This housing stands still inside a driven drum and carries its motor, brake and reducer; 160 are needed a year. All distances run from the reducer's seating face toward the axle. The reducer's body is 74 mm in diameter and 25.5 long, its flange 95, with twelve M3 screws on an 84 circle. A 60 x 10 stator starts at 40.5 and ends at 50.5, and its windings, 56.4 across, stand out 4.5 at both ends; a 10 x 19 x 5 tail bearing lies from 62 to 67 and must float, and a 46 mm brake seats at 72 with three M3 screws on a 40 circle. At 128 the axle enters with a 63.96 pilot, 3 long, and six M4 screws on a 72 circle. Motor leads must reach the brake side. Two greased bushes of 80.3 bore swing on the outside, at 8 to 22 and 114 to 128. They share a magnet pull of 1.7 kN; the reducer reacts with 92 N m.

Motor air gap and reducer both depend on concentric seats, so I turn the housing from 6061-T6 and let the bores grow toward the reducer: 19.03, 57.4, 60.06 and 74.02 mm. All four can then be cut in one clamping. A 10 mm bulkhead holds the tail bearing on one side and the brake on the other, with a 5 mm hole for the motor leads. The bearing's seat is 5.5 deep, which leaves 0.5 mm to float.

Outside, only two bands are 80 mm in diameter, where the bushes run. The band at the axle also gives the M4 threads an 8 mm wall. Between the bands the housing is reduced to 70 mm to save weight. The thinnest wall there is 3 mm, and 92 N m puts only 92,000 / (2π x 33.5² x 3) = 4 MPa of shear in it. The 95 mm flange takes the reducer's screws and stops the inner bush's collar.

The model, in build123d:

```python
"""Motor housing. The reducer seats at z = 180 and the axle at z = 52: a distance from the reducer's seating face is 180 - z."""

import math
from build123d import *

FLANGE_Z = 44
CASE_D, CASE_WAIST, CASE_BORE, CASE_PCD, CASE_Z = 80, 70, 64, 72, 52  # motor housing
BULKHEAD, LEAD_R = (108, 118), 25.8
STATOR_D = 60
STATOR_Z = 129.5
GEAR_Z = 180
GEAR_D = 95
GEAR_BODY = 74
GEAR_PCD = 84
GEAR_T = 8
BRAKE_L = 27
BRAKE_PCD = 40
CODER_PLATE = 3.04
FLOAT_GAP = 0.5
PITCH = {2: 0.4, 2.5: 0.45, 3: 0.5, 4: 0.7, 5: 0.8, 6: 1, 8: 1.25, 12: 1.75}
Z = Vector(0, 0, 1)
DOWN = (Align.CENTER, Align.CENTER, Align.MAX)


def polar(r, angle):
    return r * math.cos(math.radians(angle)), r * math.sin(math.radians(angle))


def spots(points, out):
    """Places on a face whose outward normal is out."""
    return [Plane(p, z_dir=out).location for p in points]


def bolt_circle(d, count, z, out, start=0):
    return spots([(*polar(d / 2, start + k * 360 / count), z) for k in range(count)], out)


def sunk(places, depth):
    return [p * Pos(0, 0, -depth) for p in places]


def drill(places, d, depth, above=0):
    with Locations(*sunk(places, -above)):
        Cylinder(d / 2, depth + above, align=DOWN, mode=Mode.SUBTRACT)


def tap(places, m, depth):
    """A blind thread, with the core hole that the tap needs under it."""
    drill(places, m, depth)
    drill(places, m - PITCH[m], depth + 1.6 * PITCH[m])


def profile(*corners):
    """Half section of a turned piece, through corners (diameter, z) or (diameter, z, chamfer)."""
    plain, points = [Vector(c[0] / 2, c[1]) for c in corners], []
    for k, (corner, p) in enumerate(zip(corners, plain)):
        beside = (plain[k - 1], plain[(k + 1) % len(plain)])
        points += [p + (q - p).normalized() * corner[2] for q in beside] if len(corner) > 2 else [p]
    with BuildSketch(Plane.XZ) as section:
        Polygon(*points, align=None)
    return section.sketch


CASE_SCREWS = bolt_circle(CASE_PCD, 6, FLANGE_Z, -Z, 30)
GEAR_SCREWS = bolt_circle(GEAR_PCD, 12, GEAR_Z + GEAR_T, Z)
CODER_Z = BULKHEAD[0] - BRAKE_L - CODER_PLATE
BRAKE_SCREWS = bolt_circle(BRAKE_PCD, 3, CODER_Z, -Z, 60)

back, front = BULKHEAD
gear_bore = GEAR_Z - 26.5
with BuildPart() as housing:
    revolve(profile((CASE_BORE, CASE_Z, 0.5), (CASE_D, CASE_Z, 0.5), (CASE_D, CASE_Z + 18), (CASE_WAIST, CASE_Z + 18), (CASE_WAIST, gear_bore - 5), (CASE_D, gear_bore - 5),
                    (CASE_D, GEAR_Z - GEAR_T), (GEAR_D, GEAR_Z - GEAR_T, 0.5), (GEAR_D, GEAR_Z, 0.5), (GEAR_BODY + 0.02, GEAR_Z, 0.5), (GEAR_BODY + 0.02, gear_bore),
                    (STATOR_D + 0.06, gear_bore, 0.5), (STATOR_D + 0.06, STATOR_Z), (STATOR_D - 2.6, STATOR_Z), (STATOR_D - 2.6, front),
                    (19.03, front, 0.3), (19.03, front - 5 - FLOAT_GAP), (17, front - 5 - FLOAT_GAP), (17, back), (CASE_BORE, back)), Axis.Z)  # a 6800 bearing floats here
    tap(sunk(CASE_SCREWS, CASE_Z - FLANGE_Z), 4, 9.5)
    drill(sunk(GEAR_SCREWS, GEAR_T), 3, GEAR_T)
    drill(sunk(BRAKE_SCREWS, back - CODER_Z), 3, front - back)
    drill(spots([(LEAD_R, 0, back)], -Z), 5, front - back)  # the motor's leads

result = housing.part
```
